- Limits how far a scrubber's brush deck can rise, by meeting the flat underside of the chassis.
- Datum: z = 0 on a steel bracket's foot, y = 0 on the rear face of its upright, x from the part's middle.
- At full lift the chassis is at z = 31.
- The bracket's inside bend radius is 2 mm. Its foot reaches back to y = 24, its upright up to z = 18.
- One 2.9 × 9.5 tapping screw comes from the front through the 2 mm upright, at x = 0, z = 9.
- Sideways the bracket ends 12.5 mm from the middle on one side; a screw head begins 25 mm from it on the other.
- Load: 55 N at most, a few times each round, for years.
- Spray and grit.
- 3,000 a year, two per machine.

A few thousand small blocks with a screw boss are a moulding job. Glass-filled PA6 keeps its height under repeated load and holds a tapping screw.

The height is set by the chassis: 31 mm. The block is 22 mm wide and 22 mm deep, and keeps within the foot. A bevel of 2.5 mm along its lower front edge clears the bracket's bend, so that its front lies flat on the upright. Top and underside have 0.6° of draft, so the block bears on chassis and foot along its rear edges, and stands 0.2 mm clear of the foot at the bevel. Over 16 mm of edge, 55 N is only 3.4 N/mm.

Above the upright the front slopes back by 7 mm. The top is still 15 mm deep, ample for 55 N. The block is hollow, with 2.5 mm walls and an open back, so it cools without sink marks and comes straight off its core. A 5.5 mm boss behind the front wall has a 2.3 mm hole, 10 mm deep, for the 7.5 mm of screw that gets through the steel.

The model, in build123d:

```python
"""Stop block. It meets the chassis (the pan) when the deck is fully raised. The brief's datum lies at y = 2, z = 104 here."""

import math
from build123d import *

MOULD_WALL, TAPER, RIB_TAPER = 2.5, math.tan(math.radians(1)), math.tan(math.radians(0.6))  # moulded pieces: their wall, and the draft of walls and of ribs
PAN_Z = 160
DECK_LIFT = (-15, 25)
DECK_TOP = 102
STOP_H = 20
PILOT = 2.3
ADD, CUT, KEEP = Mode.ADD, Mode.SUBTRACT, Mode.INTERSECT
X, Y, Z = Vector(1, 0, 0), Vector(0, 1, 0), Vector(0, 0, 1)


def across(axis, at):
    """Sketch plane square to an axis: "x" has (y, z), "y" has (x, z), "z" has (x, y)."""
    return {"x": Plane.YZ.offset(at), "y": Plane.XZ.offset(-at), "z": Plane.XY.offset(at)}[axis]


def grown(corners, by, closed=True):
    """Corners (u, v, radius) of an outline moved outward, or of an open line moved to its left."""
    points, moved = [Vector(c[0], c[1]) for c in corners], []
    hand = -1 if closed and sum(a.cross(b).Z for a, b in zip(points, points[1:] + points[:1])) > 0 else 1
    for k, (point, corner) in enumerate(zip(points, corners)):
        before, after = (point - points[k - 1]).normalized(), (points[(k + 1) % len(points)] - point).normalized()
        if not closed:
            before, after = (after, after) if k == 0 else (before, before) if k == len(points) - 1 else (before, after)
        shift = Z.cross(before + after) * (hand * by / (1 + before.dot(after)))
        radius = corner[2] if len(corner) > 2 else 0
        moved.append((point.X + shift.X, point.Y + shift.Y, radius and max(radius - hand * by * math.copysign(1, before.cross(after).Z), 0.5)))
    return moved


def outline(corners, plane=Plane.XY, grow=0, closed=True):
    """A wire through corners (u, v, radius), rounded where a radius is given."""
    corners = grown(corners, grow, closed)
    points, turns, edges = [Vector(c[0], c[1]) for c in corners], [], []
    for k, (point, (_, _, radius)) in enumerate(zip(points, corners)):
        back, on = (points[k - 1] - point).normalized(), (points[(k + 1) % len(points)] - point).normalized()
        half = math.radians(back.get_angle(on)) / 2
        reach = radius / math.tan(half)
        turns.append([point + back * reach, point + (back + on).normalized() * (radius / math.sin(half) - radius), point + on * reach] if reach > 1e-6 else [point])
    for turn, following in zip(turns, turns[1:] + turns[:1] * closed + [None] * (not closed)):
        if len(turn) == 3:
            edges.append(Edge.make_three_point_arc(*turn))
        if following and (following[0] - turn[-1]).length > 1e-5:
            edges.append(Edge.make_line(turn[-1], following[0]))
    return Wire(edges).moved(plane.location)


def oblong(u0, u1, v0, v1, r=0):
    return [(u0, v0, r), (u1, v0, r), (u1, v1, r), (u0, v1, r)]


def prism(corners, axis, start, end, mode=ADD, grow=0):
    """Extrudes an outline along an axis."""
    extrude(Face(outline(corners, across(axis, start), grow)), amount=end - start, dir={"x": X, "y": Y, "z": Z}[axis], mode=mode)


def tapered(corners, axis, stations, ruled=True):
    """A solid through copies of an outline, each (place along the axis, growth)."""
    return Solid.make_loft([outline(corners, across(axis, at), grow) for at, grow in stations], ruled)


def rounds(d, axis, start, end, spots=((0, 0),), mode=ADD):
    """Round bosses or holes along an axis."""
    way = {"x": X, "y": Y, "z": Z}[axis] * math.copysign(1, end - start)
    add([Solid.make_cylinder(d / 2, abs(end - start), Plane(across(axis, start).from_local_coords(tuple(s[:2])), z_dir=way)) for s in spots], mode=mode)


def holes(d, axis, start, end, spots=((0, 0),)):
    rounds(d, axis, start, end, spots, CUT)


def drafted(corners, axis, start, end, mode=ADD, grow=0, slope=TAPER):
    """A prism that narrows from start to end, so that it leaves its mould."""
    add(tapered(corners, axis, sorted([(start, grow), (end, grow - slope * abs(end - start))])), mode=mode)


def pegs(d, axis, start, end, spots=((0, 0),), mode=ADD):
    """The same for round ones, of diameter d at their end."""
    way, length = {"x": X, "y": Y, "z": Z}[axis] * math.copysign(1, end - start), abs(end - start)
    add([Solid.make_cone(d / 2 + RIB_TAPER * length, d / 2, length, Plane(across(axis, start).from_local_coords(tuple(s[:2])), z_dir=way)) for s in spots], mode=mode)


STOP_T, STOP_SCREW_Z = 2, DECK_TOP + 11


def stop_block_solid(inset=0):
    low, top, back = DECK_TOP + STOP_T, PAN_Z - DECK_LIFT[1], 24
    with BuildPart() as body:
        drafted(oblong(-11, 11, low, top, 3), "y", back, 0, grow=-inset, slope=RIB_TAPER)
        prism([(STOP_T, low + 2.5), (STOP_T + 7.5, low - 5), (back + 9, low - 5), (back + 9, top + 13), (STOP_T + 14, top + 13), (STOP_T, DECK_TOP + STOP_H)], "x", -12, 12, KEEP, -inset)
    return body.part


with BuildPart() as stop:
    add(stop_block_solid() - stop_block_solid(MOULD_WALL))
    pegs(5.5, "y", STOP_T + MOULD_WALL, STOP_T + 10, [(0, STOP_SCREW_Z)])
    holes(PILOT, "y", STOP_T, STOP_T + 10, [(0, STOP_SCREW_Z)])

result = stop.part
```
